Two toothed belts meet on one double pulley in a robot's wrist drive. Your part is the fixed pin that this pulley turns on, with its footing.

Zero is the floor of a round pocket in an aluminium wall, 66 mm across and 7 mm deep. Three M4 threads lie on a 52 mm circle at -12°, 90° and 192°. The pulley runs on two ball bearings, 12 x 21 x 5 mm, which occupy 6 to 11 mm and 20 to 25 mm above the floor. Their outer rings turn. The belts run at 11.5 and 23 mm and pull in opposite directions, each with up to 150 N including its tension. The pin must shift sideways by 0.7 mm to tension the belt at 23 mm; the other is then tensioned by its motor, which slides on slots of its own. The pulley must come off for service.

It sits under a sealed cover. 400 a year.

Pin and flange are turned as one piece from C45, so the pin stands square to its foot. The worst case is one belt on alone: 150 N, 17 mm above the pin's root, is 2.6 N·m. On a solid 12 mm section that is 15 MPa.

The flange is 62 mm across and 5 mm thick, which leaves 2 mm all round in the pocket. Its three holes are 5.5 mm for M4 screws, so the seat shifts 0.75 mm each way before it is clamped.

A 14.8 mm step lifts the first bearing's inner ring to 6 mm, clear of the flange. The pin is 0.01 mm under 12 mm: the inner rings stand still, so they may slide on and off. It ends level with the second bearing, and an M5 thread 11 mm deep takes a screw and washer that hold the pulley.

The part in build123d (millimetres):

```python
"""Idler seat. The pocket's floor lies at z = 76, and the pin points up along z."""

import math
from build123d import *

UP = Plane.XY  # (x, y), z
CENTRE = ((0, 0),)
CUT = Mode.SUBTRACT
THREAD = {3: (0.5, 2.5, 3.4, 6.5), 4: (0.7, 3.3, 4.5, 8), 5: (0.8, 4.2, 5.5, 10), 6: (1, 5, 6.6, 11), 8: (1.25, 6.8, 9, 15),
          10: (1.5, 8.5, 11, 18), 12: (1.75, 10.2, 13.5, 20), 16: (2, 14, 17.5, 26), 20: (2.5, 17.5, 22, 33)}
DEEP = {"standoff": 10, "stop": 23, "buffer": 29, "case": 17, "motor": 14, "bracket": 12, "elbow case": 12, "elbow motor": 13, "roll": 11, "cover": 10, "tube": 10, "neck": 13, "plate": 8,
        "side cover": 7.6, "twist": 10, "sleeve": 9, "idler": 11, "holder": 13, "clip": 10, "earth": 8, "shelf": 11, "zero": 10}
LEAD_IN = 0.5  # chamfer on seats and spigots
SLIDING = 0.01  # a g6 pin's clearance in a bearing's ring that stands still


def circle_of(pcd, count, start=0):
    """Points on a bolt circle."""
    angles = [math.radians(start + 360 * k / count) for k in range(count)]
    return [(pcd / 2 * math.cos(a), pcd / 2 * math.sin(a)) for a in angles]


def outline(points):
    """A sketch through corners (u, v), or (u, v, radius) where they are rounded."""
    with BuildSketch() as shape:
        Polygon(*[p[:2] for p in points], align=None)
        for u, v, radius in (p for p in points if len(p) > 2 and p[2]):
            fillet(shape.vertices().sort_by_distance((u, v, 0))[0], radius)
    return shape.sketch


def slab(plane, shape, start, end, mode=Mode.ADD, edge=0, draft=0):
    """Extrudes corners or a sketch between two heights; edge rounds both rims, and draft narrows it on the way."""
    sketch = outline(shape) if isinstance(shape, list) else shape
    with BuildPart() as body:
        extrude(plane.offset(start) * sketch, amount=abs(end - start), dir=plane.z_dir * math.copysign(1, end - start), taper=draft)
        if edge:
            fillet(body.faces().filter_by(Axis(plane.origin, plane.z_dir)).edges(), edge)
    add(body.part, mode=mode)


def rod(plane, d, start, end, at=CENTRE, mode=Mode.ADD):
    with BuildSketch() as discs:
        with Locations(*at):
            Circle(d / 2)
    slab(plane, discs.sketch, start, end, mode)


def bore(plane, d, start, end, at=CENTRE):
    rod(plane, d, start, end, at, CUT)


def chamfered(profile):
    """A turned profile (radius, height), with each (radius, height, chamfer) broken."""
    out = []
    for k, p in enumerate(profile):
        if len(p) == 2:
            out.append(p)
            continue
        for q in (profile[k - 1], profile[(k + 1) % len(profile)]):
            share = p[2] / math.dist(p[:2], q[:2])
            out.append((p[0] + (q[0] - p[0]) * share, p[1] + (q[1] - p[1]) * share))
    return out


def spun(plane, corners, mode=Mode.ADD, at=(0, 0)):
    """Revolves corners (radius, height) or (radius, height, fillet) about the plane's normal."""
    origin = plane.from_local_coords((*at, 0))
    revolve(Plane(origin, x_dir=plane.x_dir, z_dir=-plane.y_dir) * outline(corners), Axis(origin, plane.z_dir), mode=mode)


def turned(profile, plane=UP):
    spun(plane, chamfered(profile))


def tapped(plane, m, face, depth, at):
    """Blind threads; depth is signed along the normal, and the tap drill goes two pitches further."""
    pitch, drill = THREAD[m][:2]
    bore(plane, m, face, face + depth, at)
    bore(plane, drill, face + depth, face + depth + math.copysign(2 * pitch, depth), at)


MOTOR_SEAT = 76
MOTOR_PLATE_T = 5
IDLER_BOLTS = [circle_of(52, 1, angle)[0] for angle in (-12, 90, 192)]
IDLER_FROM = 82
IDLER_HOLE = 5.5
IDLER_SEAT = [(0, MOTOR_SEAT), (31, MOTOR_SEAT, LEAD_IN), (31, 81, LEAD_IN), (7.4, 81), (7.4, IDLER_FROM), (6 - SLIDING / 2, IDLER_FROM), (6 - SLIDING / 2, 101, LEAD_IN), (0, 101)]

with BuildPart() as idler:
    turned(IDLER_SEAT)
    bore(UP, IDLER_HOLE, MOTOR_SEAT, MOTOR_SEAT + MOTOR_PLATE_T, IDLER_BOLTS)  # wide for M4, to tension the belt
    tapped(UP, 5, IDLER_SEAT[-1][1], -DEEP["idler"], CENTRE)

result = idler.part
```
